- The driven wheel of a gearbox's first stage, ratio 2.45.
- Mating pinion: 20 teeth, module 4, right-handed helix of 9.7°, 54 mm wide, 140 mm between centres, teeth thinned by 0.2 mm for backlash.
- Datum: the face of a 66 mm collar on the wheel's shaft. The pinion's teeth reach from -2 to 52 mm.
- Shaft: 55 mm seat with a press fit, key 16 x 10 x 50. A 6310 bearing begins at 61 mm and holds the wheel against the collar; its inner ring is about 69 mm across.
- The case's wall begins at 56 mm, with a 100 mm hole round the shaft.
- The shaft also has a left-handed pinion, which pushes it endways with 2.0 kN. The wheel's thrust should act against that.
- 120 x 1.575 x 2.45 = 463 N m at 381 rpm, half as much again at the peak, in oil.
- 120 wheels a year.

Twenty teeth times 2.45 make 49, and at 9.7° they fit the 140 mm centres. The pitch circle is 198.8 mm. The teeth are 50 mm wide, 2 mm less than the pinion at each side, so small errors in assembly cost no contact.

A right-handed pinion needs a left-handed wheel. Its thrust, 4.7 kN x tan 9.7° = 0.8 kN, opposes the other pinion's 2.0 kN, and the bearings see only 1.2 kN.

31CrMoV9 is nitrided at a low heat and hardly warps, so the teeth are hobbed to size and not ground. They are hobbed on the bore, and only the bore is ground after nitriding.

The hub is 61 mm long and fills the space between collar and bearing. It is 90 mm across, to pass the case's hole, but only 68 mm over its last 3 mm, so it touches the bearing's inner ring alone. At the peak the key presses with 25.3 kN / (34 x 4 mm) = 186 MPa, if the press fit carries nothing.

The part in build123d (millimetres):

```python
"""Middle wheel. Its axis is x; the collar's face, the datum, lies at x = -214, and distances from it run toward -x."""

import math
from build123d import *

X, Y, Z = Vector(1, 0, 0), Vector(0, 1, 0), Vector(0, 0, 1)
CUT = Mode.SUBTRACT


def cos(degrees):
    return math.cos(math.radians(degrees))


def tan(degrees):
    return math.tan(math.radians(degrees))


def both(half, centre=0):
    return (centre - half, centre + half)


def row(first, pitch, count):
    return [first + pitch * k for k in range(count)]


FAST, SLOW = dict(module=4, pinion=20, wheel=49, centres=140), dict(module=5, pinion=19, wheel=71, centres=230)
BACKLASH, MID_Y, INPUT_Y = 0.2, -SLOW["centres"], -SLOW["centres"] - FAST["centres"]
BEARINGS = {"6206": (30, 62, 16), "6210": (50, 90, 20), "6310": (50, 110, 27), "6218": (90, 160, 30)}
SEATS = {  # y, bearing, its rear and front place, cap diameter, screw circle, screws
    "input": (INPUT_Y, "6210", -295, -99, 126, 108, 4),
    "middle": (MID_Y, "6310", -302, -99, 148, 130, 4),
    "output": (0, "6218", -302, -102, 210, 186, 8)}
FAST_WHEEL_X = (-264, -214)
SLOW_WHEEL_X = (-194, -114)
MIDDLE_SEAT = 55


def outline(points):
    """A face through (u, v) or (u, v, corner radius)."""
    corners = []
    for k, point in enumerate(points):
        here, before, after = (Vector(*p[:2]) for p in (point, points[k - 1], points[(k + 1) % len(points)]))
        if len(point) < 3 or not point[2]:
            corners.append((here, None, here))
            continue
        a, b = (before - here).normalized(), (after - here).normalized()
        half = math.acos(a.dot(b)) / 2
        reach = point[2] / math.tan(half)
        corners.append((here + a * reach, here + (a + b).normalized() * (point[2] / math.sin(half) - point[2]), here + b * reach))
    edges = []
    for (start, crown, end), following in zip(corners, corners[1:] + corners[:1]):
        if crown is not None:
            edges.append(Edge.make_three_point_arc(start, crown, end))
        if (following[0] - end).length > 1e-6:
            edges.append(Edge.make_line(end, following[0]))
    return Face(Wire(edges))


def rect(us, vs, r=0):
    return outline([(us[0], vs[0], r), (us[1], vs[0], r), (us[1], vs[1], r), (us[0], vs[1], r)])


def prism(axis, sketches, span, mode=Mode.ADD):
    """Extrudes along an axis. Sketches lie in (y, z) for "X", (x, z) for "Y" and (x, y) for "Z"; a Plane serves as an axis too."""
    plane, way = (axis, axis.z_dir) if isinstance(axis, Plane) else {"X": (Plane.YZ, X), "Y": (Plane.XZ, Y), "Z": (Plane.XY, Z)}[axis]
    place = Location(way * span[0]) * plane.location
    sketches = sketches if isinstance(sketches, list) else [sketches]
    extrude([sketch.moved(place) for sketch in sketches], amount=span[1] - span[0], dir=way, mode=mode)


def turned(profile, axis="X", at=(0, 0, 0), mode=Mode.ADD):
    """Revolves a profile of (place along the axis, radius)."""
    along, out = {"X": (X, Y), "Y": (Y, Z), "Z": (Z, X)}[axis]
    revolve(outline(profile).moved(Plane(origin=at, x_dir=along, z_dir=along.cross(out)).location), Axis(at, along), mode=mode)


def stepped(start, *steps, lead=0):
    """The profile of a shaft from start: steps of (diameter, end), with a chamfer at both ends."""
    points, place = [], start
    for d, end in steps:
        points += [(place, d / 2), (end, d / 2)]
        place = end
    if lead:
        points = [(start, points[0][1] - lead), (start + lead, points[0][1]), *points[1:-1], (place - lead, points[-1][1]), (place, points[-1][1] - lead)]
    return [(start, 0), *points, (place, 0)]


def shouldered(start, *steps, lead=1, ground=()):
    """The profile of a stepped shaft with broken edges. Each shoulder has a radius, and beside the diameters in ground a relief, DIN 509 E."""
    points = [(start, 0), (start, steps[0][0] / 2 - lead), (start + lead, steps[0][0] / 2)]
    for (before, place), (after, _) in zip(steps, steps[1:]):
        low, high, way = min(before, after) / 2, max(before, after) / 2, 1 if after > before else -1
        root = [(place - 3 * way, low), (place - 1.2 * way, low - 0.5), (place, low - 0.5, 0.8)] if 2 * low in ground else [(place, low, 0.4)]
        points += [*root, (place, high - 0.5), (place + 0.5 * way, high)][::way]
    d, end = steps[-1]
    return [*points, (end - lead, d / 2), (end, d / 2 - lead), (end, 0)]


def bored(start, *steps, lead=1):
    """The profile of a stepped bore, with a lead-in at both mouths."""
    _, (_, first), *between, (end, last), _ = stepped(start, *steps)
    return [(start, 0), (start, first + lead), (start + lead, first), *between, (end - lead, last), (end, last + lead), (end, 0)]


KEYS = {24: (8, 7, 4), 45: (14, 9, 5.5), 48: (14, 9, 5.5), 50: (14, 9, 5.5), 55: (16, 10, 6), 95: (25, 14, 9)}  # DIN 6885: width, height, depth in the shaft


def key_top(d):
    _, height, depth = KEYS[d]
    return d / 2 - depth + height


def keyway_top(d):
    return key_top(d) + 0.3


def keyways(d, span, turns=(0,)):
    prism("X", [rect(both(KEYS[d][0] / 2), (0, keyway_top(d))).rotate(Axis.Z, turn) for turn in turns], span, CUT)


def keyed_bore(d, span, lead=1):
    turned(bored(span[0], (d, span[1]), lead=lead), mode=CUT)
    keyways(d, span)


def helix_angle(stage):
    return math.degrees(math.acos(stage["module"] * (stage["pinion"] + stage["wheel"]) / (2 * stage["centres"])))


def gear_diameter(stage, which, modules=1):
    """Over the tips, or so many modules over the pitch circle."""
    return stage["module"] * (stage[which] / cos(helix_angle(stage)) + 2 * modules)


def gear_outline(stage, which):
    """The section across the axis of involute teeth, which have 20 degrees square to the tooth, with the root that the hob's rounded tip rolls out. The pinion has a gap toward +y, the wheel a tooth toward -y."""
    module, teeth, lean = stage["module"], stage[which], cos(helix_angle(stage))
    pitch, tip = (gear_diameter(stage, which, k) / 2 for k in (0, 1))
    pressure, hob_r = math.atan(tan(20) / lean), module / 4
    involute = lambda r: math.tan(math.acos(pitch * math.cos(pressure) / r)) - math.acos(pitch * math.cos(pressure) / r)
    half = lambda r: math.pi / (2 * teeth) - BACKLASH / (2 * pitch) + involute(pitch) - involute(r)
    corner = math.pi * pitch / (2 * teeth) + BACKLASH / 2 - module * math.tan(pressure) - hob_r / math.cos(pressure)

    def rolled(slope):
        across, out = module / math.tan(slope) + hob_r * math.cos(slope), pitch - module - hob_r * math.sin(slope)
        return math.hypot(across, out), math.pi / teeth - (corner - module / math.tan(slope)) / pitch - math.atan2(across, out)

    root = [rolled(slope) for slope in row(math.pi / 2, (pressure - math.pi / 2) / 5, 6)]
    flank = root[-1:] + [(r, half(r)) for r in row(root[-1][0], (tip - root[-1][0]) / 5, 6)[1:]]
    at = lambda r, angle: Vector(r * math.cos(angle), r * math.sin(angle))
    (floor, toe), step, edges = root[0], 2 * math.pi / teeth, []
    for a in row(step / 2 if which == "pinion" else math.pi, step, teeth):
        edges += [Edge.make_spline([at(r, a + side * angle) for r, angle in curve]) for side in (-1, 1) for curve in (root, flank)]
        edges.append(Edge.make_three_point_arc(at(tip, a - half(tip)), at(tip, a), at(tip, a + half(tip))))
        edges.append(Edge.make_three_point_arc(at(floor, a + toe), at(floor, a + step / 2), at(floor, a + step - toe)))
    return Face(Wire(edges))


GEARS = {  # stage, which of the pair, its faces and its hand; both on the middle shaft are left-handed, so that their thrusts oppose
    "Input shaft": (FAST, "pinion", (FAST_WHEEL_X[0] - 2, FAST_WHEEL_X[1] + 2), 1), "Middle wheel": (FAST, "wheel", FAST_WHEEL_X, -1),
    "Middle shaft": (SLOW, "pinion", (SLOW_WHEEL_X[0] - 3, SLOW_WHEEL_X[1] + 3), -1), "Output wheel": (SLOW, "wheel", SLOW_WHEEL_X, 1)}


def helical_teeth(name):
    stage, which, (start, end), hand = GEARS[name]
    twist = hand * math.degrees(2 * (end - start) * tan(helix_angle(stage)) / gear_diameter(stage, which, 0))
    section = gear_outline(stage, which).moved(Rot(-twist / 2, 0, 0) * Plane.YZ.offset(start).location)
    add(Solid.extrude_linear_with_rotation(section, (start, 0, 0), X * (end - start), twist))


def seat_ends(seat):
    """The outer and inner face of the rear bearing, then the inner and outer face of the front one."""
    _, number, rear, front, *_ = SEATS[seat]
    return rear, rear + BEARINGS[number][2], front, front + BEARINGS[number][2]


MIDDLE_HUB_X = (seat_ends("middle")[1], FAST_WHEEL_X[1])

start, end = MIDDLE_HUB_X
with BuildPart() as part:
    helical_teeth("Middle wheel")
    turned(shouldered(start, (68, start + 3), (90, end - 10), lead=0.5))
    keyed_bore(MIDDLE_SEAT, MIDDLE_HUB_X)

result = part.part
```
